- Ties the front sheet of a robot's body to its side panel, inside the corner where they meet at 90°.
- Datum: that inside corner, at the height of the screw.
- Side panel: one M5 screw comes in from outside, 53 behind the front sheet's inner face. Nobody can reach its inner end once the body is closed.
- Front sheet: 2 mm aluminium, painted after all its brackets are on. No fastener may show on it.
- A lamp's ring nut sits on the front sheet; its top is 28 below the datum. Above, 40 are free.
- Load: a person leaning on the nose, 150 N rearward on each bracket.
- Outdoors, behind the covers.
- 200 a year, two on each robot.

No screw may show in front, so the bracket is welded to the front sheet and screwed only to the side. That calls for weldable aluminium, 5052. It is drawn in the sheet's own 2 mm, but the load below calls for 3. It is laser-cut and folded once.

The side leg is 66 long, which leaves 13 beyond the screw's centre. The hole there is 6.4, for an M5 clinch nut, since nobody can hold a loose one. The front leg is 36 long, and is welded along its far end only, over the full 40.

The bracket is 40 high, centred on the screw. It ends 8 above the lamp's nut.

Leaning on the nose bends the fold. The front sheet hands its 150 N over at the weld, 36 from the corner. That is 5.4 Nm on 40 × 2: 5,400 / 26.7 = 202 MPa. The sheet yields at about 195 before welding, but at only about 90 where the heat has softened it, some 25 around a weld. The weld at the leg's end is 36 − 4 = 32 from the bend, so the fold keeps its 195, but 202 is still too much. The softened part of the leg gives too: 25 from the weld it bears 3,750 / 26.7 = 141 MPa. Welds along the top and bottom edges would soften the fold as well.

So the bracket as drawn misses its load. It must be made of 3 mm sheet, with its outer faces where they are. On 40 × 3 the fold bears 5,400 / 60 = 90 MPa of its 195, and the softened part 3,750 / 60 = 63 of its 90. The bend, at a radius of 3, is then 36 − 6 = 30 from the weld, still clear of the heat.

The part in FreeCAD (millimetres):

```python
"""Nose bracket. Ties the front of the nose to a flank. Its origin is in their corner, with z pointing at the flank."""

import math
import FreeCAD as App
import Part
from FreeCAD import Vector

SHEET = 2
NOSE_X = 300
NOSE_SCREW_AT, NOSE_BRACKET = (245, 350), (66, 36, 40)
CLINCH = {3: (4.2, 6.3, 1.5), 4: (5.4, 7.9, 2), 5: (6.4, 8.7, 2), 6: (8.7, 11, 4)}  # shank, body, height


def strip(along, across, width, t=SHEET):
    """An angle of that width across y, bent at an inner radius of one thickness, with its outer corner at the origin."""
    outer = 2 * t

    def point(x, z):
        return Vector(x, -width / 2, z)

    def bend(r):
        middle = -outer + r * math.sqrt(0.5)
        return Part.Arc(point(-outer, -outer + r), point(middle, middle), point(-outer + r, -outer)).toShape()

    skin = [
        Part.makeLine(point(-along, 0), point(-outer, 0)),
        bend(outer),
        Part.makeLine(point(0, -outer), point(0, -across)),
        Part.makeLine(point(0, -across), point(-t, -across)),
        Part.makeLine(point(-t, -across), point(-t, -outer)),
        bend(t),
        Part.makeLine(point(-outer, -t), point(-along, -t)),
        Part.makeLine(point(-along, -t), point(-along, 0)),
    ]
    return Part.Face(Part.Wire(skin)).extrude(Vector(0, width, 0))


along, across, height = NOSE_BRACKET
bracket = strip(along, across, height)
hole = Part.makeCylinder(CLINCH[5][0] / 2, SHEET + 1, Vector(NOSE_SCREW_AT[0] - NOSE_X + SHEET, 0, -SHEET - 0.5))
bracket = bracket.cut(hole)

result = bracket
Part.show(result)
```
